Phones from 7 to 11 mm thick stand in one slot of our stand. This part closes the slot to suit, moved by a thumb once for each phone, without squeezing it.

From the pan axis and table: the phone stands at z = 61.5; the dome's top is 71.5. The rear wall, y = 6.5 at z = 61, leans back 5 degrees. The ABS front wall, y = −6.5 there, leans forward as much. From x = −18.8 and 0.8, two ramps leave it, 1 in 4 forward toward +X, 18 mm long. Along each foot runs a track down to z = 60, which reaches 2.8 mm out from the ramp and 1.1 mm under it, and is open for 6 mm before it. All this is in the slot's liner; once the liner, with this part in it, is fixed in the stand's shell, a stop on the shell fills the last 1.4 mm of each track before the ramp, so the part can't slide back out. The floor has V grooves along Y, 0.35 mm deep and 0.8 mm apart in x; their row starts at (−2, −1.4) and follows the ramps' slope.

A tap on the phone pushes 10 N forward at the slot's mouth; the setting mustn't creep. 60,000 a year.

It must slide by thumb on ABS and yet stay put, and it needs a spring. Moulded acetal gives low wear and a springy finger in one piece.

A plate 38 mm long, 9.7 mm high and 1.5 mm thick lies parallel to the rear wall, so it backs the phone from heel to mouth. Two runners behind it bear on the ramps. Sliding 16 mm opens the gap by 4 mm, from 7.2 to 11.2 mm. The runners' feet drop in at the open ends of the tracks, and 0.8 mm toes then hold them under the ramps.

Of the 10 N tap, a quarter pushes along the ramps: 2.5 N. Friction at 0.15 on ramp and phone holds 3 N. A finger slit from the plate's lower edge, 1.8 mm high, adds 2 to 3 N as its nose sits in the grooves. Each click lifts it about 0.3 mm, a strain near 1 percent. Grooved thumb rests on top give grip.

CAD program (build123d, mm):

```python
"""Slot wedge. A thumb slides it along the liner's ramps until the phone just drops in. It doesn't squeeze, so the phone lifts out freely;
it backs the phone from heel to mouth, and the 14 degree ramps and the detent keep it there when the screen is tapped."""

import math
from build123d import *

WALL = 1.4
DRAFT = 0.7
TOP_Z = 71.5
SLOT_Z = 61
SLOT_W = 13
SLOT_LEAN = 5
LEAN = math.tan(math.radians(SLOT_LEAN))
LINER_T = 1
STAND_Z = 61.5  # the phone stands here
LINER_Z = SLOT_Z - LINER_T
GAP_MIN, GAP_MAX, RAMP = 7.2, 11.2, 1 / 4  # for phones of 7 to 11 mm
WEDGE_TRAVEL = (GAP_MAX - GAP_MIN) / RAMP
WEDGE_L, WEDGE_T, WEDGE_PLAY, WEDGE_LEAD_IN = 38, 1.5, 0.2, 0.7
RUNNER_W = 2
RUNNER_PLAY = 0.05
SHOE_W = 2.6
TOE = 0.8
RAMP_L, RAMP_XS = WEDGE_TRAVEL + RUNNER_W, (-18.8, 0.8)
WEDGE_X = (sum(RAMP_XS) + RUNNER_W) / 2
THUMB_L, THUMB_PITCH, THUMB_GROOVES = 9, 2, 4
CLICK_DEPTH = 0.35
NOSE_X = -2
NOSE_PRELOAD = 0.07
FINGER_L = 9.5
FINGER_H = 1.8
COS_LEAN = math.cos(math.radians(SLOT_LEAN))


def slope(angle):
    return math.tan(math.radians(angle))


def facing_front(y, z=0.0):
    """The plane at y that looks toward the front, with its origin at height z."""
    return Plane((0, y, z), x_dir=(1, 0, 0), z_dir=(0, -1, 0))


def rib(length, width, root, tip):
    """A drafted rib on the Z axis, length x width at its tip."""
    grow = 2 * abs(tip - root) * slope(DRAFT)
    with BuildPart() as body:
        with BuildSketch(Plane((0, 0, root), x_dir=(1, 0, 0), z_dir=(0, 0, tip - root))):
            Rectangle(length + grow, width + grow)
        extrude(amount=abs(tip - root), taper=DRAFT)
    return body.part


def ramp_y(along, z):
    """A ramp's face at height z, so far along from where it leaves the slot's front wall."""
    return -SLOT_W / 2 - (z - SLOT_Z) * LEAN - along * RAMP


def wedge_y(z):
    """The wedge's face at height z, in its narrowest setting; it is parallel to the slot's rear wall."""
    return SLOT_W / 2 + (z - SLOT_Z) * LEAN - GAP_MIN / COS_LEAN


def bay(wider, floor, start=0.0):
    """The room in front of a ramp that leaves the slot's wall at x = 0, wider by so much."""
    with BuildPart() as body:
        for z in (floor, TOP_Z + 2):
            end = RAMP_L + wider + (z - STAND_Z) * slope(DRAFT)
            with BuildSketch(Plane.XY.offset(z)):
                Polygon((start - 0.5, 0), (start - 0.5, ramp_y(start - 0.5, z) - wider), (end, ramp_y(end, z) - wider), (end, 0), align=None)
        loft(ruled=True)
    return body.part


def track(start, end, front, rear, low, high):
    """A strip along a ramp's foot, from so far in front of it to so far behind it."""
    with BuildPart() as body:
        with BuildSketch(Plane.XY.offset(low)):
            Polygon(*[(x, ramp_y(x, STAND_Z) + dy) for x, dy in ((start, rear), (start, -front), (end, -front), (end, rear))], align=None)
        extrude(amount=high - low)
    return body.part


def click_groove(length):
    """A groove of the detent along Y, with its mouth at z = 0."""
    with BuildPart() as body:
        with BuildSketch(Plane.XZ):
            Polygon((0, -CLICK_DEPTH), (CLICK_DEPTH, 0), (CLICK_DEPTH, 0.5), (-CLICK_DEPTH, 0.5), (-CLICK_DEPTH, 0), align=None)
        extrude(amount=length / 2, both=True)
    return body.part


low, top, sole = STAND_Z + WEDGE_PLAY, TOP_Z - 0.1, LINER_Z + WEDGE_PLAY
front, root, tip = Rot(90, 0, 0), -wedge_y(top) + WEDGE_T - 0.3, SLOT_W / 2 + 2  # Z of a rib to -Y
with BuildPart() as runner:
    with Locations((RUNNER_W / 2, 0, (sole + top) / 2)):
        add(front * rib(RUNNER_W - 0.1, top - sole - 0.2, root, tip))
    with Locations((RUNNER_W - THUMB_L / 2 - 0.3, 0, top - WALL / 2 - 0.1)):
        add(front * rib(THUMB_L, WALL, root, tip))
    with Locations(*[(RUNNER_W - (k + 0.8) * THUMB_PITCH, -tip / 2 - root, top - 0.05) for k in range(THUMB_GROOVES)]):
        add(Rot(1, 0, 0) * click_groove(tip), mode=Mode.SUBTRACT)
    with BuildPart(mode=Mode.INTERSECT):
        add(bay(-RUNNER_PLAY, low, -THUMB_L))
        add(track(-1, RUNNER_W + 1, -RUNNER_PLAY, SHOE_W, LINER_Z, low))
        add(track(-1, RUNNER_W + 1, TOE, RUNNER_PLAY, LINER_Z, STAND_Z))
    # The runner ends in the plate
    with BuildSketch(Plane.YZ):
        Polygon((wedge_y(low) - 0.5, low - 0.5), (1, low - 0.5), (1, TOP_Z), (wedge_y(TOP_Z) - 0.5, TOP_Z), align=None)
    extrude(amount=WEDGE_L, both=True, mode=Mode.SUBTRACT)
with BuildPart() as wedge:
    with BuildSketch(Plane.YZ.offset(WEDGE_X)):
        knee = top - WEDGE_LEAD_IN
        Polygon((wedge_y(low) - WEDGE_T, low), (wedge_y(low), low), (wedge_y(knee), knee), (wedge_y(top) - 0.5, top), (wedge_y(top) - WEDGE_T, top), align=None)
    extrude(amount=WEDGE_L / 2, both=True)
    with Locations(*[(x, 0) for x in RAMP_XS]):
        add(runner.part)
    # Detent: a finger is slit from the plate's lower edge, and its nose presses into the liner's grooves
    with BuildSketch(Plane.XZ):
        with Locations((NOSE_X + 1.3 - FINGER_L / 2 - 0.4, low + FINGER_H + 0.5)):
            SlotOverall(FINGER_L + 1.8, 1)
        with Locations((NOSE_X + 1.3, low + FINGER_H + 0.5)):
            Rectangle(1, FINGER_H + 1, align=(Align.CENTER, Align.MAX))
    extrude(amount=SLOT_W, both=True, mode=Mode.SUBTRACT)
    with BuildSketch(facing_front(wedge_y(low))):
        half = CLICK_DEPTH + WEDGE_PLAY + NOSE_PRELOAD
        Polygon((NOSE_X - half, low), (NOSE_X - 0.08, low - half + 0.08), (NOSE_X + 0.08, low - half + 0.08), (NOSE_X + half, low), align=None)
    extrude(amount=WEDGE_T)

result = wedge.part
```
